The drum winds the tether of a ceiling trainer: 2.5 m of 0.8 mm line, pulled with up to 8 N, at about 88 rpm. Everything is in millimetres from the axis of its 2 mm steel pin, with Z from the back of the case.

- Bearing bosses, 4.6 across, end at Z=5.1 and begin again at Z=17.3.
- A PA6 pinion drives it from 22.5 away: 12 teeth, module 0.75, 20°, profile shift +0.3, from Z=12.5 to 17.1. The ratio is 4:1.
- A separate flange, 28 across, closes the back of the winding at Z=5.3. It has a 17.2 spigot, 1.5 high, and two hooks 3 wide at radius 4.6 to 5.8, which catch inward at Z=15.05.
- A fixed ring wall of radius 14.4 surrounds the winding up to Z=12.9. Above it there is room to radius 19.5.

The line's end must be anchored. 60,000 a year.

Gear and winding core are one acetal moulding, so line torque never crosses a joint. Acetal slides well on a steel pin and against a PA6 pinion.

The core is 20 mm across and 8 mm wide. At a mean diameter of 23 mm the line needs 2,500 / (π × 23) = 35 turns, about three and a half layers, and fills it to 26 mm. That stays below the flange's edge. The full pull is then 8 × 13 = 104 mN m, or 5.8 N at the teeth.

The gear has 48 teeth, 3.5 mm wide, above the ring wall. Its −0.3 shift offsets the pinion's and keeps the 22.5 mm centres. Core wall, web and gear rim are all 1.3 to 1.6 mm, so the drum cools evenly and stays round. Two windows in the web take the flange's hooks. The line passes through a slit in the core and is knotted behind it. A small pad beside the hub takes the gate, which leaves the hub's thrust face smooth.

The model, in FreeCAD:

```python
"""Drum."""

import math
import FreeCAD as App
import Part
from FreeCAD import Vector

draft = 1
rib_draft = 0.5
lead_in = 0.3
running_play = 0.2
root_r = 0.4  # at the foot of ribs and bosses
pressure_angle, backlash = 20, 0.12
gear_module = 0.75
gear_teeth = 48
gear_shift = 0.3
hub_top_z = 17.1
axle_d = 2
core_d, core_wall, spool_w, spool_z = 20, 1.4, 8, 5.3
hub_d = 4.8
web_t, gear_w, gear_rim_r = 1.5, 3.5, 15.3
web_z = spool_z + spool_w
hook_x, hook_w, hook_t, hook_barb = 4.6, 3, 1.2, 0.6
gate_pad_y, gate_pad_d = 5, 1.6


def slope(angle):
    return math.tan(math.radians(angle))


def feet(part, z):
    """The edges at which ribs and bosses stand on the web at that height."""
    return [
        e for e in part.Edges
        if isinstance(e.Curve, Part.Circle) and abs(e.CenterOfMass.z - z) < 0.01 and e.Curve.Radius < hub_d
    ]


def polar(r, angle):
    return Vector(r * math.cos(angle), r * math.sin(angle), 0)


def spline(points):
    curve = Part.BSplineCurve()
    curve.interpolate(points)
    return curve.toShape()


def gear_outline(module, teeth, shift=0):
    """Involute teeth; the first points along X."""
    pitch_r = module * teeth / 2
    base_r = pitch_r * math.cos(math.radians(pressure_angle))
    tip_r, foot_r = pitch_r + module * (1 + shift), pitch_r - module * (1.25 - shift)
    thickness = module * (math.pi / 2 + 2 * shift * slope(pressure_angle)) - backlash / 2

    def involute(r):
        a = math.acos(min(1, base_r / r))
        return math.tan(a) - a

    def half(r):
        return thickness / (2 * pitch_r) + involute(pitch_r) - involute(r)

    start_r = max(foot_r, base_r)
    radii = [start_r + (tip_r - start_r) * k / 4 for k in range(5)]
    pitch = 2 * math.pi / teeth
    edges = []
    for tooth in range(teeth):
        mid = tooth * pitch
        rise = [polar(r, mid - half(r)) for r in radii]
        fall = [polar(r, mid + half(r)) for r in reversed(radii)]
        foot_in = polar(foot_r, mid - half(foot_r))
        foot_out = polar(foot_r, mid + half(foot_r))
        foot_next = polar(foot_r, mid + pitch - half(foot_r))
        if start_r > foot_r:
            edges.append(Part.LineSegment(foot_in, rise[0]).toShape())
        edges.append(spline(rise))
        edges.append(Part.Arc(rise[-1], polar(tip_r, mid), fall[0]).toShape())
        edges.append(spline(fall))
        if start_r > foot_r:
            edges.append(Part.LineSegment(fall[-1], foot_out).toShape())
        edges.append(Part.Arc(foot_out, polar(foot_r, mid + pitch / 2), foot_next).toShape())
    return Part.Face(Part.Wire(edges))


def rectangle(x, y, centre):
    """A wire parallel to XY."""
    corners = [(-x / 2, -y / 2), (x / 2, -y / 2), (x / 2, y / 2), (-x / 2, y / 2), (-x / 2, -y / 2)]
    return Part.makePolygon([centre + Vector(u, v, 0) for u, v in corners])


lean = spool_w * slope(rib_draft)
web_top_z = web_z + web_t

outline = gear_outline(gear_module, gear_teeth, -gear_shift)
outline.rotate(Vector(0, 0, 0), Vector(0, 0, 1), 180 / gear_teeth)
outline.translate(Vector(0, 0, web_z))
drum = outline.extrude(Vector(0, 0, gear_w))
drum = drum.cut(Part.makeCone(gear_rim_r - 0.1, gear_rim_r, gear_w - web_t, Vector(0, 0, web_top_z)))

# Hub and core
bore_r, core_r = (axle_d + running_play) / 2, core_d / 2
base = Vector(0, 0, spool_z)
hub_low = Part.makeCone(hub_d / 2, hub_d / 2 + lean, spool_w, base)
hub_high = Part.makeCone(hub_d / 2 + lean, hub_d / 2, hub_top_z - web_z, Vector(0, 0, web_z))
core = Part.makeCone(core_r - lean, core_r, spool_w, base)
core = core.cut(Part.makeCone(core_r - core_wall + lean, core_r - core_wall, spool_w, base))

# Pad that takes the gate, so that the hub's thrust face stays smooth
pad = Part.makeCone(gate_pad_d / 2 + lean, gate_pad_d / 2, hub_top_z - web_top_z, Vector(0, gate_pad_y, web_top_z))

drum = drum.multiFuse([hub_low, hub_high, core, pad]).removeSplitter()
drum = drum.makeFillet(root_r, feet(drum, web_top_z))

drum = drum.cut(Part.makeCylinder(bore_r, hub_top_z - spool_z, base))
drum = drum.cut(Part.makeCone(bore_r + lead_in, bore_r, lead_in, base))

# Windows for the flange's hooks
window_w = hook_w + 0.2
window = Part.makeBox(hook_t + hook_barb + 0.6, window_w, web_t, Vector(hook_x - 0.2, -window_w / 2, web_z))
for angle in (0, 180):
    drum = drum.cut(window.rotated(Vector(0, 0, 0), Vector(0, 0, 1), angle))

# Slit behind which the line is knotted
slit_x, slit_y, slit_h = 1.2, 2 * core_wall + 1, spool_w / 2
inset = slit_h * slope(draft)
slit = Part.makeLoft([
    rectangle(slit_x, slit_y, Vector(0, core_r, spool_z)),
    rectangle(slit_x - 2 * inset, slit_y - 2 * inset, Vector(0, core_r, spool_z + slit_h)),
], True, True)
drum = drum.cut(slit)

result = drum
Part.show(result)
```
